- Holds a cross rail on a pack frame. The rail carries a wearable robot arm.
- Datum: the rail's axis, along y; x forward, z up. y = 0 is the near face of the arm's boom, which needs an end stop there.
- Rail: aluminium, 20 x 20 mm, 6 mm slot upward, M5 slot nuts. It is soft in twist. It runs on through this bracket to a second one on the same bars, centred at y = 310, which shares the load of a knock.
- Frame bars: 19 mm, along y, at x = 74, z = 3.5 and -86.5. Clamp caps 20 mm wide, centred at y = 180, close on each from the front with M4 screws 15 mm above and below the bar's axis.
- A tie rail ends at y = 190, x = 0, z = -94.5, with an M5 thread along y.
- Three 4 mm leads must cross between rail and bars.
- Loads: 16 N m of twist about the rail; 34 N m about the vertical from a knock.
- Indoors. Two a year.

The rail would twist over the 170 mm between the clamps and the boom, so the bracket gets a sleeve that long, 30 mm wide and 37 mm high. Its end is the boom's stop. The rail inside takes the bending from the knock; the sleeve stiffens it in twist.

The socket is 20.4 mm square. Two M5 bolts, one at each end, pull the rail up against its top, so the play lies below and at the sides. The bolt near the boom is sunk 6 mm.

The plate is 20 mm thick, as wide as the caps. Half-round seats stop 0.5 mm short of the bars' middle, which leaves a slit for clamping. M4 inserts take the cap screws, since these are undone for repairs. A window of 40 x 100 mm lets the leads through.

I print it in PETG, plate down and sleeve upright, so that the socket and the bar seats need no support.

CAD program (CadQuery, mm):

```python
"""Rail bracket. The near bracket. Its sleeve takes the rail's twist, and its end is the boom's stop.

Here y = 0 is the middle of the plate; the rail's axis is at x = -214, z = 28.5, and the boom's near face at y = -180.
MIDLINE, BRACKET_Y and SLEEVE_BOLT_Y are counted from the boom's middle, 30 mm beyond that face.
"""

import math
import cadquery as cq

MIDLINE = 275  # the wearer's middle
M5_CLEAR = 5.5
INSERT_D = 5
INSERT_HOLE = 10
RAIL = 20
RAIL_X = -214
RAIL_Z = 28.5
RAIL_PLAY = 0.4
RAIL_LEAD_IN = 1
TIE_Z = -66
BOOM_W = 60
BOOM_TOP = 48
FRAME_X = -140
BAR_D = 19
CLAMP_BARS = (32, -58)
BRACKET_T, BRACKET_Y, BRACKET_REAR, BRACKET_TOP, BRACKET_FOOT = 20, 200, -229, 57, -81
SLEEVE_W, SLEEVE_FOOT, SLEEVE_BOLT_Y, SLEEVE_SINK = 30, 11, 44, 6  # the sleeve, from the boom's near face to the plate
CLAMP_SLIT = 1
CLAMP_SPAN = 30


def rail_socket(mouth, end):
    """The room from y to y, with a lead-in at its mouth. The rail bears on its top; the play is below and to both sides."""
    side = RAIL + RAIL_PLAY
    lead_in = math.copysign(RAIL_LEAD_IN, end - mouth)
    return (
        cq.Workplane("XZ", origin=(RAIL_X, mouth, RAIL_Z - RAIL_PLAY / 2))
        .rect(side + 2 * RAIL_LEAD_IN, side + 2 * RAIL_LEAD_IN)
        .workplane(offset=-lead_in)
        .rect(side, side)
        .workplane(offset=mouth + lead_in - end)
        .rect(side, side)
        .loft(ruled=True)
    )


def bar_seat(part, z):
    """Half a clamp round a bar of the pack frame, with two inserts."""
    bar = cq.Workplane("XZ", origin=(FRAME_X, 0, z)).circle(BAR_D / 2).extrude(BRACKET_T, both=True)
    return (
        part.cut(bar)
        .copyWorkplane(cq.Workplane("YZ", origin=(FRAME_X - CLAMP_SLIT / 2, 0, z)))
        .pushPoints([(0, s * CLAMP_SPAN / 2) for s in (-1, 1)])
        .hole(INSERT_D, INSERT_HOLE)
    )


def bracket_plate():
    front = FRAME_X - CLAMP_SLIT / 2
    # the leads pass here
    window = (
        cq.Workplane("XY", origin=((BRACKET_REAR + front) / 2 + 8, 0, (BRACKET_TOP + BRACKET_FOOT) / 2))
        .box(40, 2 * BRACKET_T, 100)
        .edges("|Y")
        .fillet(10)
    )
    part = (
        cq.Workplane("XZ")
        .polyline([(BRACKET_REAR, BRACKET_TOP), (BRACKET_REAR, SLEEVE_FOOT), (BRACKET_REAR + 2, BRACKET_FOOT), (front, BRACKET_FOOT), (front, BRACKET_TOP)])
        .close()
        .extrude(BRACKET_T / 2, both=True)
        .edges("|Y")
        .filter(lambda e: abs(e.Center().z - SLEEVE_FOOT) > 1)
        .fillet(3)
        .cut(window)
        .copyWorkplane(cq.Workplane("XY", origin=(RAIL_X, 0, BRACKET_TOP)))
        .hole(M5_CLEAR, BRACKET_TOP - RAIL_Z)
        .copyWorkplane(cq.Workplane("XZ", origin=(RAIL_X, -BRACKET_T / 2, TIE_Z)))
        .hole(M5_CLEAR, BRACKET_T)
    )
    for z in CLAMP_BARS:
        part = bar_seat(part, z)
    return part


BRACKETS_Y = (BRACKET_Y + BRACKET_T / 2, 2 * MIDLINE - BRACKET_Y - BRACKET_T / 2)
SLEEVE_H = BOOM_TOP - SLEEVE_FOOT

end = BOOM_W / 2 - BRACKETS_Y[0]
sleeve = (
    cq.Workplane("XZ", origin=(RAIL_X, -BRACKET_T / 2, SLEEVE_FOOT + SLEEVE_H / 2))
    .rect(SLEEVE_W, SLEEVE_H)
    .extrude(-BRACKET_T / 2 - end)
    .edges("|Y")
    .fillet(2)
)

result = (
    bracket_plate()
    .union(sleeve)
    .cut(rail_socket(BRACKET_T / 2, 0))
    .cut(rail_socket(end, 0))
    .copyWorkplane(cq.Workplane("XY", origin=(RAIL_X, SLEEVE_BOLT_Y - BRACKETS_Y[0], BOOM_TOP)))
    .cboreHole(M5_CLEAR, 2 * M5_CLEAR, SLEEVE_SINK, BOOM_TOP - RAIL_Z)
)
```
